The hood over a cutting head has an opening 180 mm wide in its front, and the laser safety pane covers only the lower part, so the rest needs an opaque cover that comes off for service; 120 a year. Measured from the hood's front face, its flat top and its centreline, the front meets the top over a 20 mm bevel at 45 degrees, the opening ends 45 mm below the top, and M5 threads sit 101 mm to either side, 70 mm down. The pane, 224 wide and 3 thick, lies on the same face; its upper edge is 140 mm down across the middle 134 mm and rises at 45 degrees to 95 mm down at the sides. A drag chain's opening in the top begins 118 mm behind the front.

Two screws in one row would let a flat plate tip and rattle on a carriage that jerks all day. This cap is therefore folded over the hood's bevel and hooks onto its top, which steadies it with no further screws.

It is 2 mm DC01, laser-cut, bent twice by 45 degrees and powder coated. At 224 mm it is as wide as the pane and laps the opening by 22 mm on each side. The lower corners are cut off by 45 mm to follow the pane's edge, with 1 mm between the two along the middle and 0.7 mm across the slanted edges, so either comes off without the other. That slit can let stray light out and still needs a strip behind it.

On top it ends 115 mm behind the hood's front, 3 mm before the chain's opening. The screw holes are 6.5 mm for M5, which allows for the scatter of two bends.

The part in FreeCAD (millimetres):

```python
"""Hood cap, drawn in its place: the hood's front face is y = -400, its flat top z = 1445, its centreline x = 0, and y runs to the rear."""

import FreeCAD as App
import Part
from FreeCAD import Vector

RIGHT = Vector(1, 0, 0)
REAR = Vector(0, 1, 0)
SHEET = 2
COVER_HOLE = 6.5
HOOD_FRONT = [(-180, 1445), (-380, 1445), (-400, 1425), (-400, 980), (-310, 860)]
PANE_HALF = 112
PANE_Z = (1020, 1305)
CAP_SCREWS, CAP_END_Y, CAP_CORNER = [(-101, 1375), (101, 1375)], -285, 45


def inset(points, by):
    """The open polyline that runs parallel to the (y, z) points, on their left."""
    points = [Vector(0, y, z) for y, z in points]
    lefts = [RIGHT.cross(b - a).normalize() for a, b in zip(points, points[1:])]
    moved = [p + (a + b) * (by / (1 + a.dot(b))) for p, a, b in zip(points, [lefts[0], *lefts], [*lefts, lefts[-1]])]
    return [(p.y, p.z) for p in moved]


def round_bends(shape, points, radius):
    """Fillets the edges that run along x through the (y, z) points, centred on x = 0."""
    bends = [Vector(0, y, z) for y, z in points]
    edges = [e for e in shape.Edges if any(e.CenterOfMass.distanceToPoint(p) < 0.01 for p in bends)]
    return shape.makeFillet(radius, edges)


def folded(points, half_width, thick=SHEET):
    """Folded sheet that lies on the left of its mould line, with all bends to the left; the inside radius is one thickness."""
    other = inset(points, thick)
    section = [Vector(-half_width, y, z) for y, z in [*points, *other[::-1]]]
    sheet = Part.Face(Part.makePolygon([*section, section[0]])).extrude(RIGHT * (2 * half_width))
    sheet = round_bends(sheet, other[1:-1], thick)
    return round_bends(sheet, points[1:-1], 2 * thick)


over = inset(HOOD_FRONT, -SHEET)
front_y, low_z = over[2][0], PANE_Z[1] + 1
cap = folded([(CAP_END_Y, over[0][1]), *over[1:3], (front_y, low_z)], PANE_HALF)

corners = [
    e for e in cap.Edges
    if abs(e.CenterOfMass.z - low_z) < 0.01 and abs(abs(e.CenterOfMass.x) - PANE_HALF) < 0.01
]
cap = cap.makeChamfer(CAP_CORNER, corners)

for x, z in CAP_SCREWS:
    cap = cap.cut(Part.makeCylinder(COVER_HOLE / 2, SHEET, Vector(x, front_y, z), REAR))

result = cap
Part.show(result)
```
